Each side of an indoor circuit breaker's main cover has a wire exit that must stay shut until an accessory needs it, and a removable blank closes it, 200,000 a year in all. Measured from the cover's front face, the exit is 22.2 mm wide at the face, narrows by 1° a side and ends 8.5 mm down with 2.1 mm corner radii; a slot 1.5 mm wide and 24.4 mm long at the face, narrowing by 0.5° a side and 6.5 mm deep, runs through both its ends. Its middle lies 1.62 mm inside the cover's side at the face, and the side leans outward by 0.5° from there toward the back. A separate front cover is later screwed down on the same face and passes over the exit, and the blank may not stand out from the cover's side or carry anything but the touch of a hand.

The front cover already lies over the exit, so the blank needs no screw or snap: it slides in from the front and is trapped. It is 8.4 mm high in an 8.5 mm exit, which leaves 0.1 mm, so the front cover doesn't ride on it.

It is injection moulded in flame-retardant polycarbonate. The mould parts through the tongues, so both halves pull straight off the flat faces.

The plate is 21.8 mm wide at the top, 0.2 clear on each side, and tapers with the exit, so it drops in freely. A 1.2 mm tongue at each end runs in the 1.5 mm slot and keeps the blank from being pushed in or pulled out sideways. The tongues stop 0.2 short of the slot's bottom, so the plate's own lower edge seats first.

The plate is 2.9 mm thick, with the tongues in the middle, so the outer face lies 1.45 mm from the slot's middle. The cover's side is 1.62 mm away at the face, which puts the blank 0.17 inside, and still 0.02 inside when the tongues' 0.15 play is taken up. A 3.3 mm plate would stand out by 0.03 mm there, and by 0.18 with the play taken up. The blank is the same from both faces, so one mould serves both exits.

The part in CadQuery (millimetres):

```python
"""Side blank.

The cover's front face is at z = 66 (FACE), and z falls with depth into the exit; x = 0 is the middle of the plate's thickness.
"""

import math

import cadquery as cq

FACE = 66
PLAY = 0.2
BLANK_L, BLANK_Z, BLANK_T, BLANK_TONGUE = 22, 57.5, 2.9, 1.2  # thin enough to stay inside the cover's side


def level(z):
    return cq.Workplane("XY", origin=(0, 0, z))


def blank_body(play):
    top = BLANK_L / 2 + play
    bottom = top - (FACE - BLANK_Z) / math.tan(math.radians(89))
    return (
        cq.Workplane("YZ")
        .polyline([(-bottom, BLANK_Z), (bottom, BLANK_Z), (top, FACE), (-top, FACE)])
        .close()
        .extrude(BLANK_T / 2, both=True)
        .edges("|X")
        .edges("<Z")
        .fillet(2 + play)
    )


# tongues
tongues = level(BLANK_Z + 2.2).rect(BLANK_TONGUE, BLANK_L + 2).extrude(FACE - BLANK_Z - 2.2)

blank = (
    blank_body(-PLAY / 2)
    .union(tongues)
    .cut(level(FACE - PLAY / 2).rect(2 * BLANK_T, 2 * BLANK_L).extrude(1))
)

result = blank
```
